This part holds a servo motor's stator stack, 70.1 mm across and 60 mm long, and carries its heat and 7.1 N m of torque to the sections before and behind, whose joint faces are 60 mm apart. Measured from the motor axis, both neighbours have a 74 mm register 4.3 mm deep and a hole for a 2.5 mm dowel at (15.5, 36.5); four M4 tie bolts run through at (±20.8, ±35), and M6 mounting screws with their key pass at (±31.8, ±31.8), inside an 80 mm square. The stack has a notch 3.1 mm wide at the bottom, its floor at radius 33.8, and an insulator 67.6 mm across stands out of each end. It runs at up to 100 C in coolant spray; 10,000 are needed a year.

The section is the same from end to end, so I saw it from a 6063-T6 extrusion, which also conducts heat well. Corner recesses clear the mounting screws and leave 4.2 mm of wall over the 70 mm bore. The stack is shrunk in 0.1 mm tight; at 100 C the aluminium gives up about 0.06 of that, so it still grips, and a 3 mm pin in the notch holds its angle. The stack stops on a step where the bore narrows to 68.4, which still lets the insulator through.

A 4 mm spigot at each end, 73.96 across, fits the neighbour's register and has a groove for a 1 mm O-ring. Under the rear groove only 1.2 mm of wall remains, so the spigots are turned gently, and only after shrinking, because that swells them. Each end has a reamed hole for its dowel. Two ledges have fine grooves.

The part in CadQuery (millimetres):

```python
"""Frame. Its spigots are turned to size after the stator is shrunk in, true to the stator's bore.
z runs along the motor axis, from the front joint face at 0 to the rear one at 60; the motor's up is y."""

import math
import cadquery as cq

SIDE = 80
NOTCH, NOTCH_R, EDGE_R = 25.5, 7.5, 1.5  # the corner recesses that clear the mounting screws
FRAME_L = 60
FLUTES, FLUTE_W, FLUTE_DEEP, FLUTE_R = (34, 37), 1.6, 0.6, 0.4  # grooves along two ledges of the frame
REGISTER_D = 74
SPIGOT_L = 4
SPIGOT_PLAY = 0.04
BODY_GROOVE = (72.4, 1.3)
GROOVE_AT = 1.9  # from a spigot's root to the middle of its groove
TIE_AT = (20.8, 35)
DOWEL_AT = (15.5, 36.5)
DOWEL_D = 2.5
DOWEL_OUT = 3
FRAME_DOWEL_L = 8
DOWEL_TIGHT = 0.01
REAM_STOCK = 0.2
REAM_CLEAR = 0.8
LEAD_IN = 0.5
CLEAR = {2: 2.4, 2.5: 2.9, 3: 3.4, 4: 4.5}
DRILL_POINT = 140
FRAME_BORE, FRAME_STEP_D = 70, 68.4
STATOR_PIN = (3, 6)
STATOR_PIN_AT = 56


def slope(angle):
    return math.tan(math.radians(angle))


def four(x, y):
    return [(x, y), (-x, y), (-x, -y), (x, -y)]


def revolved(corners):
    """A section of corners (r, z) revolved about z."""
    return cq.Workplane("XZ").polyline(corners).close().revolve(360, (0, 0), (0, 1))


def ream_depth(diameter, deep):
    """How deep the drill's point goes under a reamed hole of that depth."""
    return deep + REAM_CLEAR + (diameter - REAM_STOCK) / 2 / slope(DRILL_POINT / 2)


def spigot_waste(diameter, groove, way):
    """What the lathe takes off round a spigot whose root is at z = 0: the face, the fit, its lead-in and its O-ring groove."""
    r, (floor, width) = (diameter - SPIGOT_PLAY) / 2, groove
    near, far, end = GROOVE_AT - width / 2, GROOVE_AT + width / 2, SPIGOT_L + 0.2
    section = [(SIDE, 0), (r, 0), (r, near), (floor / 2, near), (floor / 2, far), (r, far), (r, end - LEAD_IN), (r - LEAD_IN, end), (SIDE, end)]
    return revolved([(a, way * b) for a, b in section])


TIE_HOLES = four(*TIE_AT)


def frame_section():
    """The extrusion's outline, with the grooves in two opposite ledges."""
    flutes = [corner for at in FLUTES for corner in ((-at + FLUTE_W / 2, NOTCH), (-at, NOTCH - FLUTE_DEEP), (-at - FLUTE_W / 2, NOTCH))]
    half = [(SIDE / 2, NOTCH), (NOTCH, NOTCH), (NOTCH, SIDE / 2), (-NOTCH, SIDE / 2), (-NOTCH, NOTCH), *flutes, (-SIDE / 2, NOTCH)]
    return half + [(-x, -y) for x, y in half]


def in_flute(edge):
    c = edge.Center()
    return NOTCH_R + NOTCH < abs(c.x) < SIDE / 2 - EDGE_R and abs(c.y) < NOTCH + 0.1


def in_notch(edge):
    c = edge.Center()
    return abs(c.x) < NOTCH + 0.1 and abs(c.y) < NOTCH + 0.1


def on_side(edge):
    c = edge.Center()
    return max(abs(c.x), abs(c.y)) > SIDE / 2 - 0.1


frame = (
    cq.Workplane("XY", origin=(0, 0, -SPIGOT_L))
    .polyline(frame_section())
    .close()
    .extrude(FRAME_L + 2 * SPIGOT_L)
)
frame = frame.edges("|Z").filter(in_flute).fillet(FLUTE_R)
frame = frame.edges("|Z").filter(in_notch).fillet(NOTCH_R)
frame = frame.edges("|Z").filter(on_side).fillet(EDGE_R)

frame = (
    frame.copyWorkplane(cq.Workplane("XY", origin=(0, 0, FRAME_L + SPIGOT_L)))
    .pushPoints(TIE_HOLES)
    .hole(CLEAR[4])
)

frame = frame.cut(spigot_waste(REGISTER_D, BODY_GROOVE, -1))
frame = frame.cut(spigot_waste(REGISTER_D, BODY_GROOVE, 1).translate((0, 0, FRAME_L)))

top = FRAME_L + SPIGOT_L
bore = revolved([
    (0, -SPIGOT_L),
    (FRAME_STEP_D / 2, -SPIGOT_L),
    (FRAME_STEP_D / 2, 0),  # the stack stops on the step at its end
    (FRAME_BORE / 2, 0),
    (FRAME_BORE / 2, top - LEAD_IN),
    (FRAME_BORE / 2 + LEAD_IN, top),
    (0, top),
])
frame = frame.cut(bore)

dowel, deep = (DOWEL_D - DOWEL_TIGHT) / 2, FRAME_DOWEL_L - DOWEL_OUT
dowel_hole = revolved([(0, 0), (dowel, 0), (dowel, -deep - REAM_CLEAR), (0, -ream_depth(DOWEL_D, deep))])
frame = frame.cut(dowel_hole.rotate((0, 0, 0), (1, 0, 0), 180).translate((*DOWEL_AT, 0)))
frame = frame.cut(dowel_hole.translate((*DOWEL_AT, FRAME_L)))

frame = (
    frame.copyWorkplane(cq.Workplane("XZ", origin=(0, -SIDE / 2, STATOR_PIN_AT)))
    .pushPoints([(0, 0)])
    .hole(STATOR_PIN[0] - DOWEL_TIGHT, STATOR_PIN[1])
)

result = frame
```
